In each wheel drive of a robot vehicle, this part joins a motor plate to a gear plate, holds them 24 mm apart and keeps fingers out of the gears between them. From the wheel axle's centre, with y up, the steel gear is 62 mm across its tips at (0, 0) and the pinion 22 mm at (0, 40); the deck's surface is at y = -13, and the gear dips through a slot in it. Both plates have 4.5 mm holes at x = ±40, y = 4 and 32, and reamed 4 mm dowel holes at (±40, 18). The gears bind if their centres come 0.22 mm too close, and the teeth carry up to 100 N. The pinion's set screw, 4 mm from the motor plate, must be reachable from above with the drive assembled. Two are needed a year.

Position matters more than strength here, since the plates' alignment sets the gears' mesh. I mill an arch from aluminium plate and ream its two 4 mm dowel holes right through, so one pair of dowels lines up both plates.

The opening is 68 mm wide and reaches y = 54. That leaves 3 mm beside the gear's tips and 3 mm above the pinion's. The legs are 12 mm thick, which centres the screws and dowels at x = ±40 with 4 mm of metal on either side of a 4 mm hole. The roof only guards, so 6 mm is enough. The legs end at y = -12, 1 mm above the deck, so the deck can't lift the drive out of line.

Each screw hole is tapped M4 for 10 mm from both faces, so either plate comes off alone. A 4 mm hole in the roof lets a key reach the pinion's set screw and is too small for a finger.

The part in build123d (millimetres):

```python
"""Gear housing."""

from build123d import *

PITCH = {3: 0.5, 4: 0.7, 5: 0.8, 6: 1, 8: 1.25, 16: 2}  # coarse threads
ARCH_W, ARCH_LOW, ARCH_TOP, ARCH_R, ARCH_L, ARCH_TAP = 92, -12, 60, 26, 24, 10  # the gear housing keeps fingers out of the mesh
ARCH_SPAN, ARCH_ROOF, ARCH_INNER_R, KEY_HOLE = 68, 54, 18, 4
ARCH_SCREWS = [(x, y) for x in (-40, 40) for y in (4, 32)]
DOWEL_D = 4
ARCH_DOWELS = [(-40, 18), (40, 18)]
PINION_HUB_L = 8


def facing(point, way, along=None):
    """A place at a point, with its z along way."""
    return Plane(origin=point, x_dir=along, z_dir=way).location


def arch(width, low, top, radius):
    with BuildSketch() as outline:
        with Locations((0, low)):
            Rectangle(width, top - low, align=(Align.CENTER, Align.MIN))
        fillet(outline.vertices().group_by(Axis.Y)[-1], radius)
    return outline.sketch


KEY_PLACE = facing((0, ARCH_TOP, PINION_HUB_L / 2), (0, 1, 0))

with BuildPart() as housing:
    extrude(arch(ARCH_W, ARCH_LOW, ARCH_TOP, ARCH_R), ARCH_L)
    extrude(arch(ARCH_SPAN, ARCH_LOW, ARCH_ROOF, ARCH_INNER_R), ARCH_L, mode=Mode.SUBTRACT)
    with Locations(ARCH_SCREWS):
        Hole((4 - PITCH[4]) / 2)
    with Locations([facing((x, y, z), (0, 0, way)) for x, y in ARCH_SCREWS for z, way in ((0, -1), (ARCH_L, 1))]):
        Hole(2, ARCH_TAP)
    with Locations(ARCH_DOWELS):
        Hole(DOWEL_D / 2)
    with Locations(KEY_PLACE):  # a key reaches the pinion's set screw
        Hole(KEY_HOLE / 2, ARCH_TOP - ARCH_ROOF)

result = housing.part
```
